- Closes a rotor drive from below on a small quadcopter and keeps its motor in place.
- Datum: the rotor's axis, z = 0 at the joint with the pod above, x outward.
- Pod outline at the joint: radius 7.6 mm about the axis and 6.1 mm about the motor at x -8. Pilot holes of 1.1 mm at x 9.2 and x -19.4.
- Motor: 8 mm can, foot at z -14.4, loses 0.9 W in hover. Two 0.7 mm leads leave its foot and must reach a hole in the arm at x -16.9 to -13.3.
- Motor's seat: a sleeve of the pod, 10 mm across, reaches down round the can to z -2.2, and a web as deep ties it to the bearing tube.
- Rotor shaft: a 4.6 mm bearing tube ends at z -4; the shaft's head, 2.6 mm across, ends at z -5.4. A pin has to back that head from below while a propeller is pressed on.
- The ground is 24 mm below the joint; falls of 1.5 m.
- 400,000 a year.

The cap does four jobs in one PP moulding with 0.8 mm walls, and everything inside it is drafted toward the joint so that a single core forms it.

Down to 3.1 mm below the joint the cap is one wide room, 10.8 mm across at the motor, which clears the sleeve of the motor's seat. From there a barrel surrounds the motor. It narrows from 8.5 mm to about 8.15 mm at the can's foot, which centres the 8 mm can there. A ledge with a 6.6 mm opening then carries the foot. Beneath the ledge is room for the leads to turn, and a duct 2.6 mm wide takes them up beside the barrel to the arm.

Three 1.8 mm holes in the foot keep air moving under the motor: in flight the rotor's wash presses it down the duct, and it leaves through them.

Under the rotor shaft a small cup shields the head with 0.8 mm to spare. A 2 mm hole in its floor lets the pin through. Two tabs, 1 mm thick, take the screws at either end.

The model, in CadQuery:

```python
"""Pod cap. Here z = 0 is the top of the propeller's hub, 12.5 mm above the joint with the pod (POD_SEAM)."""

import math
import cadquery as cq

DRAFT = 1
WALL = 0.8
SCREW_CLEAR = 1.6
MODULE = 0.3
PINION_TEETH = 15
GEAR_TEETH = 38
MOTOR_X = -(MODULE * (PINION_TEETH + GEAR_TEETH) / 2 + 0.05)
MOTOR_D = 8
MOTOR_L = 16
CUP_R, CUP_LOBE_R, BARREL_D = 7.7, 6.2, 10.2
POD_FLOOR = -9.9
POD_SEAM = -12.5
MOTOR_Z = POD_FLOOR - 1  # its front face, against the floor
TUBE_D = 4.6
CAP_Z, CAP_BOSS_Z, CAP_FOOT_Z = -16.4, -19.5, -30.7
EAR_X = 9.2
EAR_D = 4
TAB_X = -19.4
TAB_T = 1
DUCT_X, DUCT_HALF = (-15, -13.2), 1.3  # the way of the leads and the cooling air beside the motor
VENT_D = 1.8
ANVIL_D = 2  # a hole in the cap, through which a pin backs the shaft's head while the propeller goes on


def lean(height, angle=DRAFT):
    return height * math.tan(math.radians(angle))


def cone(x, y, z0, z1, d, widest, angle=DRAFT):
    """A drafted round from z0 up to z1 that is d across at its widest end, "top" or "foot"."""
    radii = (d / 2 - lean(z1 - z0, angle), d / 2)
    solid = cq.Solid.makeCone(*(radii if widest == "top" else radii[::-1]), z1 - z0, cq.Vector(x, y, z0))
    return cq.Workplane(obj=solid)


def bore(x, y, z0, z1, d):
    return cq.Workplane("XY", origin=(x, y, z0)).circle(d / 2).extrude(z1 - z0)


def tub(x0, x1, y0, y1, z0, z1, corner, widest="top", angle=DRAFT):
    """A drafted block with round corners, of the given size at its widest end."""
    rims = []
    for z in (z0, z1):
        less = lean(z1 - z if widest == "top" else z - z0, angle)
        a, b, c, d = x0 + less, x1 - less, y0 + less, y1 - less
        rim = cq.Wire.makePolygon([cq.Vector(x, y, z) for x, y in ((a, c), (b, c), (b, d), (a, d))], close=True)
        rims.append(rim.fillet2D(corner - less, rim.Vertices()))
    return cq.Workplane(obj=cq.Solid.makeLoft(rims, True))


def egg(r, lobe_r, z0, z1):
    """The pod's outline round the rotor's shaft and the motor, drafted from z1 down."""
    rims = []
    for z in (z0, z1):
        big, small = r - lean(z1 - z), lobe_r - lean(z1 - z)
        touch = math.acos((big - small) / MOTOR_X)
        ax, ay = big * math.cos(touch), big * math.sin(touch)
        bx, by = MOTOR_X + small * math.cos(touch), small * math.sin(touch)
        rims.append(
            cq.Workplane("XY", origin=(0, 0, z))
            .moveTo(ax, -ay)
            .threePointArc((big, 0), (ax, ay))
            .lineTo(bx, by)
            .threePointArc((MOTOR_X - small, 0), (bx, -by))
            .close()
            .val()
        )
    return cq.Workplane(obj=cq.Solid.makeLoft(rims, True))


def cap_rooms():
    motor_foot, floor = MOTOR_Z - MOTOR_L, CAP_FOOT_Z + WALL
    return [
        egg(CUP_R - 0.1 - WALL, CUP_LOBE_R - WALL, CAP_Z + WALL, POD_SEAM),
        cone(0, 0, CAP_BOSS_Z + WALL, POD_SEAM, TUBE_D + 1, "top"),
        cone(MOTOR_X, 0, motor_foot, POD_SEAM, BARREL_D - 2 * WALL, "top", 0.9),
        cone(MOTOR_X, 0, floor, motor_foot, MOTOR_D - 1.4, "top"),
        tub(DUCT_X[0], MOTOR_X, -DUCT_HALF, DUCT_HALF, floor, POD_SEAM, 0.8, angle=0.6),
    ]


def make_pod_cap():
    """Closes a pod from below: it traps the motor and centres its foot, shields the shaft's head and leads the wires up to the arm."""
    motor_foot = MOTOR_Z - MOTOR_L
    cap = (
        egg(CUP_R - 0.1, CUP_LOBE_R, CAP_Z, POD_SEAM)
        .union(cone(0, 0, CAP_BOSS_Z, POD_SEAM, TUBE_D + 1 + 2 * WALL, "top"))
        .union(cone(MOTOR_X, 0, motor_foot - WALL, POD_SEAM, BARREL_D, "top", 0.9))
        .union(cone(MOTOR_X, 0, CAP_FOOT_Z, motor_foot, MOTOR_D + 0.3, "top"))
        .union(tub(DUCT_X[0] - WALL, MOTOR_X, -DUCT_HALF - WALL, DUCT_HALF + WALL, CAP_FOOT_Z, POD_SEAM, 1.6, angle=0.6))
        .union(cone(EAR_X, 0, POD_SEAM - TAB_T, POD_SEAM, EAR_D, "top"))
        .union(tub(TAB_X - 1.9, DUCT_X[1] + 0.5, -2.9, 2.9, POD_SEAM - TAB_T, POD_SEAM, 1.8))
    )
    for room in cap_rooms():
        cap = cap.cut(room)
    for x in (EAR_X, TAB_X):
        cap = cap.cut(bore(x, 0, POD_SEAM - TAB_T, POD_SEAM, SCREW_CLEAR))
    cap = cap.cut(bore(0, 0, CAP_BOSS_Z, CAP_BOSS_Z + WALL, ANVIL_D))
    vents = (
        cq.Workplane("XY", origin=(MOTOR_X, 0, CAP_FOOT_Z))
        .polarArray(2.1, 0, 360, 3)
        .circle(VENT_D / 2)
        .extrude(WALL, both=True)
    )
    return cap.cut(vents)


result = make_pod_cap()
```
